A robot stands on this plate, which bridges a fixed cover. x counts from the middle, y from the outer edge. It rests on two side plates, 40 mm thick and 1,340 mm long, with inner faces at x = ±400. These have M10 threads at x = ±420, in threes 58 mm apart about y = 122, 515, 685 and 1,200. Lugs beside them have M10 threads at x = ±385, 40 mm either side of the same points. Both plates have 10 mm dowel holes at x = ±420, y = 25 and 1,315. Only the drive side gets pins; on the second carriage, which is turned end for end, that is the deck's other side. The cover's screw heads end 9 mm below the side plates' tops. Four 190 mm square pads, 25 mm thick, are welded on top at ±265 about y = 555, and then milled to 23 mm, all in one plane. The robot's eight M24 screws, on an 800 mm circle 7.5 degrees off the diagonals, and four 20 mm pins pass through them. Two pads can press with 26 kN each. Buffer brackets, pump and oil fittings screw on top. Four 4 mm oil hoses go down through the deck at x = ±394, y = 262 and 1,118, just inside the side plates. 200 a year.

The deck spans between the side plates. Two loaded pads press 155 mm inside the plates' middles: 26 kN x 155 mm = 4 kN m. Taken as a strip 400 mm wide, 25 mm of S355 sees 97 MPa and sags about 3 mm. The gap to the cover's screw heads is just under 7 mm, so stiffness governs, not strength.

The blank is 880 x 1,340 mm, laser-cut with a 250 mm opening under the robot's middle. Pads are welded on first. Then strips 2 mm deep are milled under both edges, so the deck sits true on its sides. M24 threads run on through pad and deck, 48 mm in all.

Forty counterbored holes take the M10 screws. They are 12 mm wide, so one side of the carriage can find its own place on its rail. Dowels fix the other side. The fittings' threads, M4 to M12 and M16 x 1.5 for the cable gland, are tapped straight into the plate.

CAD program (FreeCAD, mm):

```python
"""Deck."""

import math

import FreeCAD as App
import Part
from FreeCAD import Vector

DOWEL = 10
FACING = 2  # milled off a seat after welding
DECK_W = 880
DECK_L = 1340
DECK_T = 25
DECK_CORNER = 8
DECK_SEAT_X, DECK_HOLE, DECK_SINK = 345, 12, (18, 10.5)  # wide holes, in which the guide side finds its place
ROBOT_Y, OPENING = 555, 250
ROBOT_CIRCLE, ROBOT_SPREAD, ROBOT_PIN = 800, 7.5, 20  # robot base: 8 x M24 on PCD 800
SIDE_T = 40
SIDE_IN = DECK_W / 2 - SIDE_T
SIDE_X = SIDE_IN + SIDE_T / 2
LUG_YS = (122, 515, 685, 1200)
LUG_W = 30
LUG_SCREW_Y = 40
LUG_X = SIDE_IN - LUG_W / 2
SIDE_SCREW_YS = [y + k * 58 for y in LUG_YS for k in (-1, 0, 1)]
DOWEL_YS = (25, DECK_L - 25)
DECK_SCREWS = [(s * x, y) for s in (-1, 1) for x, y in [*((SIDE_X, y) for y in SIDE_SCREW_YS), *((LUG_X, y + k * LUG_SCREW_Y) for y in LUG_YS for k in (-1, 1))]]
DECK_DOWELS = [(s * SIDE_X, y) for s in (-1, 1) for y in DOWEL_YS]
ACCESSORY_SCREWS = [(-337, 60), (-337, 115), (-337, 170), (-385, 38), (-385, 122)]  # for the bracket of the robot's own cables, which come with the robot
BRACKET_X = 210
BRACKET_FACE = 1320
BRACKET_SCREWS = [(x, y) for x in (-20, 20) for y in (-110, -45)]
SENSOR_X = -55
SENSOR_Y = 1330
HOLDER_SCREWS = [(-22, -26), (74, -26)]
PUMP_Y = 1268
STAND_X = 330
STAND_SCREWS = [(x, y) for x in (-25, 25) for y in (-25, 25)]
DROP_X, DROP_D, DROP_YS = 394, 20, (262, 1118)
DECK_DROPS = [(s * DROP_X, y) for s in (-1, 1) for y in DROP_YS]
LEAD_Y = 1290
DECK_GLAND = 16
DECK_GLANDS = [(s * DROP_X, LEAD_Y) for s in (-1, 1)]
MANIFOLD_X = 210
MANIFOLD_Y = 1105
MANIFOLD_SCREW_X = 52
OIL_EDGE_X = 402
OIL_LANES, OIL_DETOUR = (1020, 1028), (-155, 560)
CLIP_REACH = 10
OIL_CLIPS = [(0, OIL_LANES[0], -90), (-280, OIL_LANES[1], 90), (-280, OIL_DETOUR[1], 90), (330, OIL_LANES[0], -90), (330, OIL_LANES[1], 90), (OIL_EDGE_X, 600, 180)]


def polar(radius, angle, x=0, y=0):
    return x + radius * math.cos(math.radians(angle)), y + radius * math.sin(math.radians(angle))


DIAGONALS = (45, 135, 225, 315)
ROBOT_PINS = [polar(ROBOT_CIRCLE / 2, a, 0, ROBOT_Y) for a in DIAGONALS]
CLIP_SCREWS = [polar(CLIP_REACH, a, x, y) for x, y, a in OIL_CLIPS]
DECK_TAPS = {
    24: [polar(ROBOT_CIRCLE / 2, a + k * ROBOT_SPREAD, 0, ROBOT_Y) for a in DIAGONALS for k in (-1, 1)],
    12: [(s * BRACKET_X + x, BRACKET_FACE + y) for s in (-1, 1) for x, y in BRACKET_SCREWS],
    10: ACCESSORY_SCREWS,
    6: [*((s * STAND_X + x, PUMP_Y + y) for s in (-1, 1) for x, y in STAND_SCREWS), *((SENSOR_X + x, SENSOR_Y + y) for x, y in HOLDER_SCREWS)],
    5: [(MANIFOLD_X + s * MANIFOLD_SCREW_X, MANIFOLD_Y) for s in (-1, 1)],
    4: CLIP_SCREWS,
}

x, c = DECK_W / 2, DECK_CORNER
corners = [
    (-x + c, 0), (x - c, 0), (x, c), (x, DECK_L - c),
    (x - c, DECK_L), (-x + c, DECK_L), (-x, DECK_L - c), (-x, c),
]
outline = Part.makePolygon([Vector(*p, 0) for p in corners + corners[:1]])
deck = Part.Face(outline).extrude(Vector(0, 0, DECK_T))

seat_w = DECK_W / 2 - DECK_SEAT_X
deck = deck.cut([Part.makeBox(seat_w, DECK_L, FACING, Vector(x, 0, 0)) for x in (-DECK_W / 2, DECK_SEAT_X)])

holes = []
for size, spots in [(OPENING, [(0, ROBOT_Y)]), (DECK_HOLE, DECK_SCREWS), *DECK_TAPS.items(), (DOWEL, DECK_DOWELS), (ROBOT_PIN, ROBOT_PINS), (DROP_D, DECK_DROPS), (DECK_GLAND, DECK_GLANDS)]:
    holes += [Part.makeCylinder(size / 2, DECK_T + 2, Vector(x, y, -1)) for x, y in spots]
deck = deck.cut(holes)

sink_d, sink_depth = DECK_SINK
deck = deck.cut([Part.makeCylinder(sink_d / 2, sink_depth + 1, Vector(x, y, DECK_T - sink_depth)) for x, y in DECK_SCREWS])

result = deck
Part.show(result)
```
